Connect a reducer's output to the next link of a robot arm. Zero is the reducer's output face; the link lies toward minus z.

Reducer: 28 mm pilot bore, twelve M5 on a 48 mm circle, and a 4.1 mm dowel hole midway between two of them. Link: an 80 mm spigot with a 58 mm bore, 12.7 mm long, whose shoulder is at z = -18. It has eight radial M4 threads 6.5 mm from the shoulder, the first 22.5° from a 4 mm pin that sits 4 mm from the shoulder and stands 2.5 mm proud.

A steel cable tube, 17.05 mm at its seat, is pressed into the middle and must run true. The fixed housing round the reducer has a 108 mm bore and ends at z = -3. Outside it you have 116 mm, less at least 2 mm for a cover band. Torque peaks at 204 Nm in both directions. 300 a year.

Everything here is round and concentric, so the flange is turned from 6061-T6 from both sides and then drilled.

It is a cup. Its 5 mm floor is screwed to the reducer by twelve M5: at about 6 kN each, friction holds 12 × 6 kN × 0.15 × 24 mm = 259 Nm, above the 204 Nm peak. The dowel, pressed into a 3.98 mm hole, only clocks it. A 3 mm pilot centres the floor and lengthens the tube's reamed 17 mm seat to 8 mm.

The cup takes the spigot in an 80 mm bore, with a keyway 4.06 mm wide for the pin. Its outside is 111.5 mm, which leaves 2.25 mm for the band. With a wall that thick, screws seated at the surface would bend. Their countersinks are therefore sunk 11 mm, so the heads bear close to the spigot and the screws work in shear.

Inside the housing it steps down to 107 mm, 0.5 mm clear all round.

The keyway is milled 4 mm deep with 1.5 mm corner radii, so that the corners begin only where the pin ends, at 4 - 1.5 = 2.5 mm. In a keyway 3 mm deep, the pin would foul both corners by about 0.1 mm.

The part in OpenSCAD (millimetres):

```openscad
// Large output flange. The reducer's output face, the brief's zero, is at z = -56 here; the link lies toward -z.

$fn = 96;
eps = 0.01;

screw_clearance = 4.5;  // M4
output_clearance = 5.5;  // M5
sunk_head = 8.96;  // ISO 10642
sunk_below = 0.32;  // a countersunk head lies this far under a round face
pilot_play = 0.04;
gap = 0.5;

ring_wall = 2.5;
output_pilot_h = 3;
pin_slot = [4.06, 6.5, 4];  // wide, long and deep: its 1.5 corners begin where the pin, 2.5 proud, ends
dowel_grip = 0.02;

barrel = 116;
end = -59;
face = -74;
spigot_d = 80;
spigot_length = 13;
screws = 8;
head_sunk = 11;
bolts = 12;
cup_floor_t = 5;
reducer_flange_d = 107;
output_circle = 48;
output_pilot = 28;
dowel_d = 4;
tube_d = 17;

cup_floor = face + spigot_length;
output = cup_floor + cup_floor_t;
cup_d = barrel - 2 * ring_wall + gap;
head_d = cup_d - 2 * head_sunk;  // the joint screws bear close to the spigot, so that they are sheared and not bent


// Places on a bolt circle.
module around(circle_d, count, z = 0, start = 0) {
    for (k = [0 : count - 1])
        rotate([0, 0, start + 360 * k / count])
            translate([circle_d / 2, 0, z])
                children();
}

// Places round a cylinder, for screws that point at its axis.
module radial(diameter, count, z = 0, start = 0) {
    around(diameter, count, z, start)
        rotate([0, 90, 0])
            children();
}

// A plain hole through the cup's floor.
module floor_hole(diameter) {
    translate([0, 0, -1])
        cylinder(d = diameter, h = cup_floor_t + 1 + eps);
}

// The keyway in the mouth of the sleeve, which the spigot's pin enters.
module pin_keyway() {
    wide = pin_slot[0];
    long = pin_slot[1];
    deep = pin_slot[2];
    corner = 1.5;
    translate([spigot_d / 2, 0, face - eps])
        linear_extrude(long + eps)
            offset(r = corner)
                square([2 * (deep - corner), wide - 2 * corner], center = true);
}

// Countersunk holes, sunk under the outside of the sleeve.
module sunk_holes() {
    r = screw_clearance / 2;
    seat_r = sunk_head / 2 + sunk_below;
    depth = (head_d - spigot_d) / 2 + 1;
    above = head_sunk + 1;
    radial(head_d, screws, face + spigot_length / 2, 180 / screws)
        rotate_extrude()
            polygon([
                [0, -depth], [r, -depth], [r, r - seat_r],
                [seat_r, 0], [seat_r, above], [0, above]
            ]);
}

module output_flange_section() {
    edge = 0.5;
    pilot_edge = 0.4;
    bore_edge = 0.3;
    spigot_r = spigot_d / 2;
    cup_r = cup_d / 2;
    inside = reducer_flange_d / 2;
    pilot = (output_pilot - pilot_play) / 2;
    bore = tube_d / 2;
    top = output + output_pilot_h;
    polygon([
        [spigot_r, face + edge], [spigot_r + edge, face],
        [cup_r - edge, face], [cup_r, face + edge],
        [cup_r, end - gap], [inside, end - gap],
        [inside, output - edge], [inside - edge, output],
        [pilot, output],
        [pilot, top - pilot_edge], [pilot - pilot_edge, top],
        [bore + bore_edge, top], [bore, top - bore_edge],
        [bore, cup_floor], [spigot_r, cup_floor]
    ]);
}


difference() {
    rotate_extrude($fn = 360) output_flange_section();
    around(output_circle, bolts, cup_floor) floor_hole(output_clearance);
    around(output_circle, 1, cup_floor, 180 / bolts) floor_hole(dowel_d - dowel_grip);
    sunk_holes();
    pin_keyway();
}
```
